Needed: the positive junction of a drone's 66.6 V supply, where six battery packs join and feed eight motors and two converters.

Positions are from the centre of the aircraft.
- Pack terminals: x = 24, y = ±7.5, ±22.5 and ±37.5.
- Outlets: x = 13, 28, 43, 58 and 73, at y = 58 and again at y = -58. The one at x = 13 feeds a converter, the others a motor each.
- Every terminal takes an M5 screw from below, and no tool can reach above.
- The insulating carrier has screw holes for 3.5 mm screws at (11, ±30).
- The opposite pole lies across x = 0, so stay beyond x = 4. The guard's posts begin at x = 83, and the fuses' outer terminals at y = ±83.
- Current: 300 A in hover, 880 A for seconds at full thrust.
- Damp air may reach it. 40 a year.

The piece must join sixteen terminals with little heat, so I make it in one sheet of 2 mm copper, laser-cut and left bare.

A spine 29 mm wide collects the packs and feeds a head at each end. By symmetry each half carries 150 A in hover, which is 150 / 58 = 2.6 A/mm² between the holes. At full thrust it is 7.6 A/mm² for seconds. Each head is 22 mm wide. Beyond the spine it feeds three motors, 330 A at most in 44 mm².

Since no tool reaches the upper side, every terminal has a 6.4 mm hole for a pressed-in M5 clinch nut. Two 4 mm holes take the carrier's screws.

The edge stands at x = 5, the heads end at x = 81, and all corners have a 3 mm radius.

CAD program (CadQuery, mm):

```python
"""Plus plate."""

import cadquery as cq

SIDES = (1, -1)
BUS_T, BUS_GAP, BUS_SPINE, BUS_REACH, BUS_HEAD_Y, BUS_HEAD_W, BUS_CORNER = 2, 10, 29, 81, 58, 22, 3
TERMINAL_PITCH, INLET_X, OUTLET_X, BUS_NUT_HOLE, BUS_SCREWS = 15, 24, 13, 6.4, [(11, 30 * s) for s in SIDES]
INLETS = [(INLET_X, TERMINAL_PITCH * (i + 0.5) * s) for s in SIDES for i in range(3)]  # one for each pack
OUTLETS = [(OUTLET_X + TERMINAL_PITCH * i, BUS_HEAD_Y * s) for s in SIDES for i in range(5)]  # four arms and a converter on each side

x_back, x_spine = BUS_GAP / 2, BUS_GAP / 2 + BUS_SPINE
y_in, y_out = BUS_HEAD_Y - BUS_HEAD_W / 2, BUS_HEAD_Y + BUS_HEAD_W / 2
outline = [
    (x_back, -y_out),
    (BUS_REACH, -y_out),
    (BUS_REACH, -y_in),
    (x_spine, -y_in),
    (x_spine, y_in),
    (BUS_REACH, y_in),
    (BUS_REACH, y_out),
    (x_back, y_out),
]

bus = (
    cq.Workplane("XY")
    .polyline(outline)
    .close()
    .extrude(BUS_T)
    .edges("|Z")
    .fillet(BUS_CORNER)
    .faces(">Z")
    .workplane(origin=(0, 0, 0))
    .pushPoints(INLETS + OUTLETS)
    .hole(BUS_NUT_HOLE)
    .pushPoints(BUS_SCREWS)
    .hole(4)
)

result = bus
```
